At the top of an outdoor fuse, this piece joins an insulating tube, 22 mm outside and 12 mm bore, to a removable screw cap, and it seats the fuse link, which hangs down the bore from a button 17.5 mm across and 2 mm thick. The cap is 27 mm outside, with an M22 × 1.5 thread for the first 9.2 mm from its rim, then a relief 22.4 mm across, and a flat floor 12.2 mm deep, and that floor must press on the button before the rim touches anything. Allow for 1.1 kN of gas thrust along the glued joint and for rain; 30,000 a year are needed.

It is turned from aluminium bar at the cap's own 27 diameter: light, weatherproof and quick to thread.

The tube goes 15 deep into a 22.2 socket, which leaves 0.1 of glue a side. That is about 1,040 mm² of bond, so 1.1 kN gives only 1.1 MPa. A step above the socket locates the tube's end, and the 12 bore carries on through it.

The neck is 12 long, with a relief 3 wide at its root where the threading tool runs out. A recess 17.8 across and 1 deep centres the button and leaves it 1 mm proud. The button's top is then 13 above the collar. The cap's floor is 12.2 deep, so a 0.8 seam stays open and the thread clamps the button, not the collar.

CAD program (OpenSCAD, mm):

```openscad
// Ferrule.

$fn = 96;

TUBE_D = 22;
BORE = 12;
SOCKET_L = 15;
GLUE_GAP = 0.1;
CAP_D = 27;
COLLAR_L = 18;
BREAK = 0.3;
NECK_D = 22;
NECK_L = 12;
NECK_LEAD = 1.2;
RECESS_D = 17.8;  // centres the link's button on its seat
RECESS_L = 1;
RELIEF_L = 3;
NECK_RELIEF_D = 19.6;

SOCKET_R = TUBE_D / 2 + GLUE_GAP;
LENGTH = COLLAR_L + NECK_L;

module ferrule() {
    rotate_extrude()
        polygon([
            // collar
            [SOCKET_R + BREAK, 0],
            [CAP_D / 2 - BREAK, 0],
            [CAP_D / 2, BREAK],
            [CAP_D / 2, COLLAR_L - BREAK],
            [CAP_D / 2 - BREAK, COLLAR_L],
            // neck, with its relief and lead
            [NECK_RELIEF_D / 2, COLLAR_L],
            [NECK_RELIEF_D / 2, COLLAR_L + RELIEF_L],
            [NECK_D / 2, COLLAR_L + RELIEF_L],
            [NECK_D / 2, LENGTH - NECK_LEAD],
            [NECK_D / 2 - NECK_LEAD, LENGTH],
            // recess and bore
            [RECESS_D / 2, LENGTH],
            [RECESS_D / 2, LENGTH - RECESS_L],
            [BORE / 2, LENGTH - RECESS_L],
            [BORE / 2, SOCKET_L],
            // socket
            [SOCKET_R, SOCKET_L],
            [SOCKET_R, BREAK]
        ]);
}

ferrule();
```
